Two parallel rails under a drone carry its instruments, 6 kg at most, and 80 rails are needed a year. Along the craft, from the hub's centre, each is held at ±160 mm in rubber grommets made for 12 mm round bar. Clamps with a 12 mm bore, 8 mm wide, grip it at +56 and +168.5 mm for the payload, whose centre lies at +100 mm, and at −168.5 mm as a stop. Landings reach 3 g, outdoors, and the users want to replace a bent one in their own workshop.

Grommets and clamps call for a 12 mm round, so the open questions are wall and length. I saw it from drawn 6061 tube with a 1 mm wall and anodise it; a user can cut a spare with a hacksaw.

At 3 g each rail carries 90 N at +100 mm. The rear grommet then takes 90 × 60 / 320 = 17 N, which bends the rail most at the clamp 216 mm away: 3.6 N m. Over the tube's 88 mm³ that is 42 MPa, low for this alloy. A solid bar would weigh about 128 g in place of 39 g and gain nothing needed.

The length is 420 mm, from −198 to +222 mm, so both outermost clamps sit fully on the tube. There are no holes: the clamps hold by friction, and nothing weakens the span.

CAD program (build123d, mm):

```python
"""Payload rail, along z toward the nose; z = 0 at its rear end, 198 mm behind the hub's centre."""

from build123d import *

CLEAR = {3: 3.4, 4: 4.5, 5: 5.5}
ROD_D = 12
ROD_WALL = 1
RAIL_X = (-198, 222)
BOTTOM = (Align.CENTER, Align.CENTER, Align.MIN)
CUT = Mode.SUBTRACT
ALONG_Y = Rot(-90, 0, 0)
length = RAIL_X[1] - RAIL_X[0]
holes = []

with BuildPart() as rod:
    Cylinder(ROD_D / 2, length, align=BOTTOM)
    Hole(ROD_D / 2 - ROD_WALL)
    for z in holes:
        with Locations(Pos(0, 0, z) * ALONG_Y):
            Cylinder(CLEAR[3] / 2, 2 * ROD_D, mode=CUT)

result = rod.part
```
